- Upright wall inside a gait trainer's cabinet. The left foot's carriage runs along its outer face; 30 a year.
- Datum: y to the rear from the front panel, z from the floor.
- Two size 25 profile rails (23 mm wide, M6 at 60 mm pitch), 920 mm long, centred on y = 515, at z = 432 and 632. They must be parallel.
- Posts at y = 25 and 1005 take five M6 screws each, z = 427 to 667.
- Drive gearbox at y = 925, z = 532: 80 mm pilot, four M6 on a 100 mm circle. The belt's idler at y = 105 needs adjustment on an M10 screw.
- M12 x 1 limit sensors at y = 221 and 843, z = 490.
- An electrics tray takes M4 screws at y = 170, 490 and 810, z = 670.
- Worst load: 4.4 kN up or down from any one rail block.

Parallel rails decide how this plate is made. I laser-cut it from 10 mm aluminium 6061, then mill both rail seats, 2 mm deep, and the gearbox's pilot bore in one set-up. The lower rail lies against its seat's shoulder. The upper seat leaves 1 mm on each side, so that rail is set parallel to the first. Threads follow in a jig.

Between the rails, three windows of 165 x 156 mm take out weight. The chords left above and below are at least 46 mm high. A block pressing 4.4 kN in the middle of a window, taken as a simple span, gives 182 N m over 3.4 cm³, about 53 MPa, before counting the steel rail.

Above the upper rail the edge is cut down 36 mm except at the posts and the three tray screws. The idler's hole is a slot 14 mm longer than it is wide, which tensions the belt.

The model, in CadQuery:

```python
"""Left side wall."""

import math
import cadquery as cq

CLEAR = {3: 3.4, 4: 4.5, 5: 5.5, 6: 6.6, 8: 9, 10: 11, 12: 13.5}  # ISO 273 medium clearance holes


def sin(a):
    return math.sin(math.radians(a))


def cos(a):
    return math.cos(math.radians(a))


def ring(pcd, angles, u=0, v=0):
    return [(u + pcd / 2 * cos(a), v + pcd / 2 * sin(a)) for a in angles]


CORNERS = (45, 135, 225, 315)
DEPTH = 1025  # rear face of the frame
POST_Y = (25, 1005)
RAIL_W = 23
RAIL_PITCH = 60
RAIL_SEAT, SEAT_ROOM = 2, 1  # depth of a rail's milled seat, and the room beside the rail; one rail of each pair lies against its seat's shoulder
OVERRUN = 10
STRIDE = (-400, 170)  # back, forward; the step of 550 mm lies between the sensors
WALL_T, WALL_Z, WALL_FRONT, WALL_NOTCH = 10, (406, 692), 12, 36
WALL_SCREWS_Z = (427, 487, 547, 607, 667)
STRIDE_RAIL_Z, STRIDE_RAIL_Y, STRIDE_RAIL_L = (432, 632), 515, 920
BELT_Z = 532
IDLER_Y = 105
DRIVE_Y = 925
GEARBOX_PCD = 100
GEARBOX_PILOT = 80
JAW = (35, 72, 16)
JAW_Y = 85
ROOT_Y = 332
STRIDE_SENSORS = [(ROOT_Y + JAW_Y - end + s * (JAW[1] / 2 - OVERRUN), 490) for s, end in zip((1, -1), STRIDE)]  # they see the belt's jaw
TRAY_SCREWS = [(y, 670) for y in (170, 490, 810)]


def rounded(length, height, radius, points, thickness=WALL_T):
    """Blocks with rounded corners, centred on points (y, z), that rise from the wall's face at low x."""
    return (
        cq.Workplane("YZ", origin=(-WALL_T / 2, 0, 0))
        .pushPoints(points)
        .rect(length, height)
        .extrude(thickness)
        .edges("|X")
        .fillet(radius)
    )


def rail_holes(length, middle=0):
    count = (length - 16) // RAIL_PITCH + 1
    return [middle + (k - (count - 1) / 2) * RAIL_PITCH for k in range(count)]


def wall_seats():
    """Milled seats for the pair of rails; the first rail lies against the seat's shoulder at lower z."""
    middles = [(STRIDE_RAIL_Y, z + (1 - k) * SEAT_ROOM) for k, z in enumerate(STRIDE_RAIL_Z)]
    return rounded(STRIDE_RAIL_L + 14, RAIL_W + 2 * SEAT_ROOM, 5.5, middles, RAIL_SEAT)


wall = rounded(DEPTH - WALL_FRONT, WALL_Z[1] - WALL_Z[0], 4, [((WALL_FRONT + DEPTH) / 2, sum(WALL_Z) / 2)])

ears = [POST_Y[0], *(y for y, _ in TRAY_SCREWS), POST_Y[1]]
for a, b in zip(ears, ears[1:]):  # above the upper rail it is cut away between the screws
    wall = wall.cut(rounded(b - a - 50, 2 * WALL_NOTCH, 20, [((a + b) / 2, WALL_Z[1])]))

wall = (
    wall.cut(rounded(165, 156, 35, [(y, BELT_Z) for y in (335, 532, 729)]))
    .cut(rounded(85, 100, 35, [(178, BELT_Z + 20)]))
    .cut(wall_seats())
)

wall = (
    wall.copyWorkplane(cq.Workplane("YZ", origin=(WALL_T / 2, 0, 0)))
    .pushPoints([(y, z) for z in STRIDE_RAIL_Z for y in rail_holes(STRIDE_RAIL_L, STRIDE_RAIL_Y)] + ring(GEARBOX_PCD, CORNERS, DRIVE_Y, BELT_Z))
    .hole(6)
    .pushPoints([(y, z) for y in POST_Y for z in WALL_SCREWS_Z])
    .hole(CLEAR[6])
    .pushPoints(TRAY_SCREWS)
    .hole(CLEAR[4])
    .pushPoints(STRIDE_SENSORS)
    .hole(12)
    .pushPoints([(DRIVE_Y, BELT_Z)])
    .hole(GEARBOX_PILOT)
    .pushPoints([(846, BELT_Z + 28)])
    .slot2D(60 + 40, 40, 90)  # it ends above the rear limit sensor
    .cutBlind(-WALL_T)
    .pushPoints([(IDLER_Y, BELT_Z)])
    .slot2D(14 + CLEAR[10], CLEAR[10])  # tensions the long belt
    .cutBlind(-WALL_T)
)

result = wall
```
